A cornet's valve casing is open at the bottom and needs a lid that the player can take off by hand.

- The casing has a 19 × 0.5 mm male thread, 3.3 mm long from its lower end, then a 0.9 mm relief up to a shoulder 20.7 mm across.
- The piston inside is 16.9 mm across and moves 16 mm, many times a minute. It must not work against trapped air.
- The piston stays 8 mm clear of the casing's end.
- Oil and water drip down into the lid; wet fingers must still turn it.
- The maker gives each valve's lid a different weight. This one should put at least 10 g of metal below the casing's end.
- Needed: 1,000 a year.

Everything here is round, so the cap is turned from free-cutting brass bar, threaded and knurled, then silver plated.

The socket is 4.2 mm deep: 3.3 mm of thread and a 0.9 mm relief, so the tap runs out cleanly and the rim closes on the casing's shoulder. The rim is 21.5 mm across, a little proud of that shoulder, with 40 slanted grooves 0.3 mm deep for wet fingers.

A 4.5 mm hole vents and drains it. One stroke moves 224 × 16 = 3,600 mm³; through 15.9 mm² in a twentieth of a second that is 4.5 m/s, too slow to feel at the finger.

The floor is 5 mm thick and 20 mm across. It needs no such thickness for strength; it supplies nearly 13 g of weight.

The model, in FreeCAD:

```python
"""First bottom cap. The three differ in weight."""

from math import pi
import FreeCAD as App
import Part
from FreeCAD import Vector

THREAD_L = 3.3
RELIEF = 0.9
BOTTOM_THREAD = 19
CAP_D, CAP_RIM_D, VENT_D, CAP_DEPTH = 20, 21.5, 4.5, THREAD_L + RELIEF
ROPE_PITCH, ROPE_DEPTH, ROPE_TIP = 1.7, 0.3, 0.4  # rope knurl of the rims: 90 degree grooves that slant at 45 degrees
CAP_FLOOR = {1: 5, 2: 1.5, 3: 12}
ORIGIN, Z_AXIS = Vector(0, 0, 0), Vector(0, 0, 1)


def turned(*outline):
    """An outline of (diameter, z) or (diameter, z, corner radius), revolved about Z."""
    points = [Vector(d / 2, 0, z) for d, z, *_ in outline]
    body = Part.Face(Part.makePolygon(points + points[:1])).revolve(ORIGIN, Z_AXIS, 360)
    for d, z, radius in [corner for corner in outline if len(corner) == 3]:
        edges = [
            edge
            for edge in body.Edges
            if isinstance(edge.Curve, Part.Circle)
            and edge.Vertexes[0].Point.distanceToPoint(Vector(d / 2, 0, z)) < 1e-5
        ]
        body = body.makeFillet(radius, edges)
    return body


def rope(d):
    """The number of grooves round a rim, and their lead."""
    count = 4 * round(pi * d / ROPE_PITCH / 4)
    return count, round(count * ROPE_PITCH)


def roped(blank, d, low, high):
    count, lead = rope(d)
    helix = Part.makeHelix(lead, high - low + 2, d / 2)
    helix.translate(Vector(0, 0, low - 1))
    outline = [(-ROPE_TIP / 2, 0), (ROPE_TIP / 2, 0), (ROPE_TIP / 2 + 0.5, 0.5), (-ROPE_TIP / 2 - 0.5, 0.5)]
    points = [Vector(d / 2 - ROPE_DEPTH + out, 0, low - 1 + along) for along, out in outline]
    profile = Part.makePolygon(points + points[:1])
    groove = Part.Wire(helix.Edges).makePipeShell([profile], True, True)
    grooves = [groove.rotated(ORIGIN, Z_AXIS, i * 360 / count) for i in range(count)]
    # turn the blank so that its seam meets the lower corner of the rim inside a groove
    return blank.rotated(ORIGIN, Z_AXIS, 7).cut(grooves).removeSplitter()


BOTTOM_ROPE = (CAP_RIM_D, 0, CAP_DEPTH)


def cap_socket(thread, way):
    """The inside of a cap from its mouth to its floor at z = 0: thread, then relief."""
    return [(thread, way * CAP_DEPTH), (thread, way * RELIEF), (thread + 0.2, way * RELIEF), (thread + 0.2, 0)]


def bottom_cap_blank(n):
    floor = -CAP_FLOOR[n]
    return turned(*cap_socket(BOTTOM_THREAD, 1), (VENT_D, 0), (VENT_D, floor), (CAP_D, floor, 0.6), (CAP_D, -0.5), (CAP_RIM_D, 0.25, 0.6), (CAP_RIM_D, CAP_DEPTH, 0.4))


n = 1

result = roped(bottom_cap_blank(n), *BOTTOM_ROPE)
Part.show(result)
```
